On a syringe pump's lead screw, a second nut above the bronze lead nut must take up the thread's play, and its own wear, without turning. The screw is trapezoidal, 8 mm across with a 5.5 mm core and 2 mm lead. Heights are from the lead nut's flange. A coil spring 11 mm across stands on the flange and gives 30 N when 7 mm long. Two M3 cap screws hold the flange, their heads 5.5 mm across and 3 mm high, centred 8.5 mm either side of the axis. A bearing comes within 15.8 mm above the flange, a carriage wall is 12.5 mm from the axis, and a photo sensor that the nut passes is 8.5 mm from it. Output is 1,500 pumps a year, each with one such nut.

The nut carries only the spring's 30 N, so acetal is strong enough and runs on steel with little friction. It is turned from bar, 14 mm across and 13.5 mm long, and stands 0.5 mm above the flange.

A counterbore 11.4 mm across and 6.5 mm deep swallows the spring. With the 0.5 mm gap this gives the spring its 7 mm, and leaves 7 mm for the thread. The countersinks take 1.3 mm at each end, so 4.4 mm, or 2.2 turns, has its full depth; the 30 N presses on it with 0.6 MPa, which acetal bears easily. The nut's top is then 14 mm above the flange, clear of the bearing.

The screw heads serve as the stop against turning. A slot 5 mm wide and 3.5 mm deep across the lower end straddles them, and the nut can still slide as the thread wears. As the heads fix the nut's angle, the gap is 0.5 mm only if both nuts' threads start at the angles modelled. If they don't, the nut is tried both ways round: half a turn shifts it by 1 mm, so one way always leaves a gap of 0.1 to 1.1 mm, which still clears the bearing and holds the heads. The thread is countersunk at both ends for an easy start.

The model, in CadQuery:

```python
"""Backlash nut; z = 0 is its lower end, 0.5 mm above the lead nut's flange."""

import math
import cadquery as cq

STROKE = 30
OVER_BOTTOM = 0.5
LEAD = 2
NUT_BORE = 6
NUT_ROOT = 8.5
FLANK = 15
ROOT_W = 0.65
BASE_H = 14
THREAD_Z = (19, 75)
CARRIAGE_Z = BASE_H + STROKE + OVER_BOTTOM
TAB_H = 12
NUT_FLANGE_T = 3.5
NUT_Z, NUT_MOUTH = CARRIAGE_Z + TAB_H, NUT_ROOT + 0.1
COIL_L = 7
BACK_D, BACK_L, BACK_BORE, BACK_GAP, BACK_SLOT = 14, 13.5, 11.4, 0.5, (5, 3.5)  # the slot straddles the heads of the nut screws
BACK_Z = NUT_Z + NUT_FLANGE_T + BACK_GAP
FLANK_PLAY = 0.045  # each way
BACK_GROOVE_Z = (THREAD_Z[0] - BACK_Z + FLANK_PLAY) % LEAD - LEAD


def trapezoid_groove(body, root, crest, start, turns):
    """Cuts the thread into the body; on +x its middle lies at z = start, and every lead above."""
    mouth = crest + math.copysign(0.2, crest - root)
    wide = ROOT_W / 2 + abs(mouth - root) / 2 * math.tan(math.radians(FLANK))
    turn = (
        cq.Workplane("XZ")
        .polyline([(root / 2, -ROOT_W / 2), (mouth / 2, -wide), (mouth / 2, wide), (root / 2, ROOT_W / 2)])
        .close()
        .sweep(cq.Workplane(obj=cq.Wire.makeHelix(LEAD, LEAD, root / 2)), isFrenet=True)
    )
    for k in range(turns):
        body = body.cut(turn.translate((0, 0, start + k * LEAD)))
    return body


# The core hole is countersunk at both ends of its thread.
low = COIL_L - BACK_GAP
sink = (NUT_MOUTH - NUT_BORE) / 2
nut = (
    cq.Workplane("XZ")
    .polyline([
        (BACK_BORE / 2, 0),
        (BACK_D / 2, 0),
        (BACK_D / 2, BACK_L),
        (NUT_MOUTH / 2, BACK_L),
        (NUT_BORE / 2, BACK_L - sink),
        (NUT_BORE / 2, low + sink),
        (NUT_MOUTH / 2, low),
        (BACK_BORE / 2, low),
    ])
    .close()
    .revolve(360, (0, 0, 0), (0, 1, 0))
)
nut = trapezoid_groove(nut, NUT_ROOT, NUT_BORE, BACK_GROOVE_Z, int(BACK_L / LEAD) + 2)
nut = nut.cut(cq.Workplane("XY").box(BACK_SLOT[0], BACK_D, BACK_SLOT[1], centered=(True, True, False)))

result = nut
```
